- Holds a battery pack down in a portable table unit and carries a circuit board above it.
- Datum: the table's surface under the middle of the pack. X along the pack, Y to the rear.
- Pack: 68 x 37 x 19 mm, 95 g, round along its long sides, from Z 8.6 to 27.6. It rests on springy foam. Its leads leave the left end at Y 15.7, near mid-height.
- Two housing bosses for 2.9 mm screws with 5.5 mm heads end at Z 16, at X ±42, Y 0.
- The board's underside lies at Z 35.5; its holes for 2.2 mm screws are at X ±30, Y ±14.
- At Z 16 the housing's front wall is at Y -21.6, and its corners curve with a radius of 34.6 mm round (±22, 13).
- Behind the pack stand two solenoid valves, one above the other between Z 9 and 41.5. Their fronts are at Y 20.9, from X -12.5 to 7.5.
- A fall of 750 mm gives the pack 0.7 J.
- 20,000 a year, assembled from above.

One ABS moulding does both jobs: a lid over the pack, with four posts on top for the board. The room inside is 1 mm longer and wider than the pack, so packs of normal spread drop in. The lid is 1.8 mm thick and touches the pack's top, and the foam below keeps it pressed there.

In a fall the pack pushes the lid upward. The screws therefore sit in 3 mm ears on the pack's middle line, where the push doesn't twist the lid. Two gussets stiffen each ear and leave 6.8 mm between them for the screw's head. The fall itself is still to be tested.

The posts, 4.6 mm across, rise 6.1 mm above the lid to Z 35.5.

A full rectangle would hit the housing's round front corners, so those corners are cut away; the pack is round there too. A 3.6 mm notch in the left wall lets the leads out.

The part in FreeCAD (millimetres):

```python
"""Battery clamp. A lid over the cells, with a gusseted ear on their middle line at either end; the power board stands on it."""

import math
import FreeCAD as App
import Part
from FreeCAD import Vector

DRAFT = 0.75
UNIT_WALL = 2.2
BOTTOM_Z = 2.4
FLOOR_Z = BOTTOM_Z + UNIT_WALL
CLEAR = 3.4
SMALL_BOSS_D = 4.6
SMALL_PILOT = 1.7
PACK = (68, 37, 19)
PACK_Z = FLOOR_Z + 4
PACK_PLAY = 1
CLAMP_T, CLAMP_Z, CLAMP_SCREW, LEAD_Y = 1.8, 16, 42, 15.7
CLAMP_EAR, CLAMP_EAR_T, GUSSET_T = 10.4, 3, 1.5
POWER_Z = 35.5
POWER_HOLES = [(x, y) for x in (-30, 30) for y in (-14, 14)]


def post(d, z_tip, z_root):
    """A round boss, d across at its tip, that widens toward its root by the draft."""
    height = abs(z_root - z_tip)
    r_tip, r_root = d / 2, d / 2 + height * math.tan(math.radians(DRAFT))
    if z_tip < z_root:
        return Part.makeCone(r_tip, r_root, height, Vector(0, 0, z_tip))
    return Part.makeCone(r_root, r_tip, height, Vector(0, 0, z_root))


def rectangle(w, d, z):
    x, y = w / 2, d / 2
    return Part.makePolygon([Vector(-x, -y, z), Vector(x, -y, z), Vector(x, y, z), Vector(-x, y, z), Vector(-x, -y, z)])


def rounded_rectangle(w, d, radius, z):
    x, y = w / 2, d / 2
    cx, cy = x - radius, y - radius
    up = Vector(0, 0, 1)
    return Part.Wire([
        Part.makeLine(Vector(x, -cy, z), Vector(x, cy, z)),
        Part.makeCircle(radius, Vector(cx, cy, z), up, 0, 90),
        Part.makeLine(Vector(cx, y, z), Vector(-cx, y, z)),
        Part.makeCircle(radius, Vector(-cx, cy, z), up, 90, 180),
        Part.makeLine(Vector(-x, cy, z), Vector(-x, -cy, z)),
        Part.makeCircle(radius, Vector(-cx, -cy, z), up, 180, 270),
        Part.makeLine(Vector(-cx, -y, z), Vector(cx, -y, z)),
        Part.makeCircle(radius, Vector(cx, -cy, z), up, 270, 360),
    ])


def block(w, d, radius, z_tip, z_root, draft=DRAFT):
    """A block with round corners, w by d at its tip, that widens toward its root by the draft."""
    grow = abs(z_root - z_tip) * math.tan(math.radians(draft))
    sections = [(z_tip, rounded_rectangle(w, d, radius, z_tip)),
                (z_root, rounded_rectangle(w + 2 * grow, d + 2 * grow, radius + grow, z_root))]
    sections.sort(key=lambda section: section[0])
    return Part.makeLoft([wire for z, wire in sections], True, True)


PACK_TOP = PACK_Z + PACK[2]


def clamp_room(wall=0):
    return block(PACK[0] + PACK_PLAY + 2 * wall, PACK[1] + PACK_PLAY + wall, 0.5, PACK_TOP + wall, CLAMP_Z - 1)


def clamp_reliefs():
    """The front corners are cut away for the round corners of the housing."""
    relief = block(16, 10, 1, CLAMP_Z, PACK_TOP + CLAMP_T, 3)
    return [relief.translated(Vector(side * PACK[0] / 2, -PACK[1] / 2 - 3.9, 0)) for side in (-1, 1)]


def lead_notch():
    notch = block(3 * CLAMP_T, 3.6, 0.5, PACK_Z + PACK[2] / 2 + 3, CLAMP_Z, 4)
    return notch.translated(Vector(-PACK[0] / 2, LEAD_Y, 0))


top, rooms = PACK_TOP + CLAMP_T, [clamp_room(), lead_notch(), *clamp_reliefs()]
length, tip = PACK[0] + PACK_PLAY + 2 * CLAMP_T, CLAMP_SCREW + 3
lid, boss = block(length, PACK[1] + PACK_PLAY + 2.4, 3, top, CLAMP_Z), post(SMALL_BOSS_D, POWER_Z, top - 0.5)
pilot = post(SMALL_PILOT - 0.08, top - 0.3, POWER_Z)

# gussets, cut to a slope toward the tips of the ears
inset = (top - CLAMP_Z) * math.tan(math.radians(0.55))
gusset = Part.makeLoft([
    rectangle(2 * tip, GUSSET_T + 0.2, CLAMP_Z),
    rectangle(2 * tip - 2 * inset, GUSSET_T + 0.2 - 2 * inset, top),
], True, True)
gusset_y = (CLAMP_EAR - GUSSET_T - 0.4) / 2
slopes = []
for side in (-1, 1):
    points = [(length / 2 - 0.5, top), (tip, CLAMP_Z + CLAMP_EAR_T - 0.5), (tip, top), (length / 2 - 0.5, top)]
    outline = Part.makePolygon([Vector(side * x, -CLAMP_EAR, z) for x, z in points])
    slopes.append(Part.Face(outline).extrude(Vector(0, 2 * CLAMP_EAR, 0)))
gussets = [gusset.translated(Vector(0, y, 0)).cut(slopes) for y in (-gusset_y, gusset_y)]

# ears
inset = CLAMP_EAR_T * math.tan(math.radians(DRAFT))
ears = block(2 * tip + 3 - 2 * inset, CLAMP_EAR - 2 * inset, 1.4 - inset, CLAMP_Z + CLAMP_EAR_T, CLAMP_Z)

clamp = lid.fuse([ears, *gussets]).removeSplitter()
clamp = clamp.cut(rooms)
clamp = clamp.cut([Part.makeCylinder(CLEAR / 2, 2 * top, Vector(x, 0, -top)) for x in (-CLAMP_SCREW, CLAMP_SCREW)])
clamp = clamp.fuse([boss.translated(Vector(x, y, 0)) for x, y in POWER_HOLES])
clamp = clamp.cut([pilot.translated(Vector(x, y, 0)) for x, y in POWER_HOLES])

result = clamp.removeSplitter()
Part.show(result)
```
